Design the rim for the front wheel of a roadster that lives outdoors.

- Tyre: 40-635 with wire beads that don't stretch, fitted by hand. The seat follows ISO 5775 straight side: 635 mm bead diameter, 30.5 mm between flanges, flanges 8 mm high.
- Spokes: 32, from a hub on the wheel's axis, leaning alternately left and right. Their nipples have 4 mm shanks and round heads of 6.4 mm.
- Valve: 7.8 mm stem.
- Brake: two rubber blocks press outward on the rim's hub-facing side, with 815 N between them. Each is 40 mm long and covers the band from 6 to 17 mm off the mid-plane.
- The maker can't profile steel strip.
- 100,000 a year.

Without rolls for steel strip, the section has to come ready shaped. Aluminium 6061-T6 can be extruded to it, rolled to a hoop, butt welded and anodised, and it won't rust. Extrusion also lets floor and flanges differ: 2.5 mm under the well and 2.25 mm at the sides.

Since the beads don't stretch, the section has a well 6 mm deep between two 3.5 mm ledges. One side of the bead drops into it while the other is levered over the flange.

The hub-facing side is a flat band 35 mm wide, at 309 mm radius, so each block bears on its full width but for a 1 mm groove. The nipples run down the middle, clear of them.

The blocks also wear this band away, and under the well it is only 2.5 mm thick. Worn too thin, the floor can split under the tyre's pressure, and a plain band would give no warning. So the section has a groove 0.5 mm deep and 1 mm wide on each side, 14 mm off the mid-plane, where the ledge backs it with 8 mm of metal. When a groove has just worn away, 2 mm of floor is left. The outside of the flange, which no block touches, is laser-marked after anodising: "Replace rim once either brake groove has worn away".

Nipple holes are 5.3 mm: wide enough for the shanks to lean, and small enough to seat the heads. The 8.3 mm valve hole falls midway between two spokes.

The model, in CadQuery:

```python
"""Front rim."""

import cadquery as cq

BEAD_R, RIM_SEAT, RIM_LIP, LEDGE, WELL = 317.5, 15.25, 8, 3.5, 6  # ISO 5775 straight-side rim 635 x 30.5
NIPPLE_HOLE = 5.3
VALVE_HOLE = 8.3
RIM_WALL = 2.25
RIM_FLOOR = 2.5
# Wear grooves under the brake blocks; a laser mark on the flange's outside tells the rider to replace the rim once either has gone
GROOVE_AT, GROOVE_WIDE, GROOVE_DEEP = 14, 1, 0.5
WELL_R, LIP_R = BEAD_R - WELL, BEAD_R + RIM_LIP
RIM_R = WELL_R - RIM_FLOOR
RIM_SIDE = [(RIM_R, GROOVE_AT - GROOVE_WIDE / 2, 0.2), (RIM_R + GROOVE_DEEP, GROOVE_AT - GROOVE_WIDE / 2, 0.2),
            (RIM_R + GROOVE_DEEP, GROOVE_AT + GROOVE_WIDE / 2, 0.2), (RIM_R, GROOVE_AT + GROOVE_WIDE / 2, 0.2),
            (RIM_R, RIM_SEAT + RIM_WALL, 0.5), (LIP_R, RIM_SEAT + RIM_WALL, 1), (LIP_R, RIM_SEAT, 1), (BEAD_R, RIM_SEAT, 0.5),
            (BEAD_R, RIM_SEAT - LEDGE, 1), (WELL_R, RIM_SEAT - LEDGE - 1, 1.5)]
RIM = RIM_SIDE + [(r, -z, round_) for r, z, round_ in RIM_SIDE[::-1]]
SPOKES = 32


def outline(corners):
    """A closed outline through corners (x, y, radius)."""
    points = [(x, y) for x, y, _ in corners]
    sketch = cq.Sketch().polygon(points + points[:1])
    for x, y, radius in corners:
        sketch.reset().vertices(cq.selectors.NearestToPointSelector((x, y, 0))).fillet(radius)
    return sketch.reset()


rim = cq.Workplane("XZ").placeSketch(outline(RIM)).revolve(360, (0, 0, 0), (0, 1, 0))

nipple_hole = cq.Solid.makeCylinder(NIPPLE_HOLE / 2, 6, cq.Vector(-3, 0, 0), cq.Vector(1, 0, 0))
nipple_holes = (
    cq.Workplane("XY")
    .polarArray(WELL_R, 180 / SPOKES, 360, SPOKES)
    .eachpoint(lambda loc: nipple_hole.moved(loc))
)
valve_hole = cq.Workplane("YZ", origin=(-WELL_R - 3, 0, 0)).circle(VALVE_HOLE / 2).extrude(6)

result = rim.cut(nipple_holes).cut(valve_hole)
```
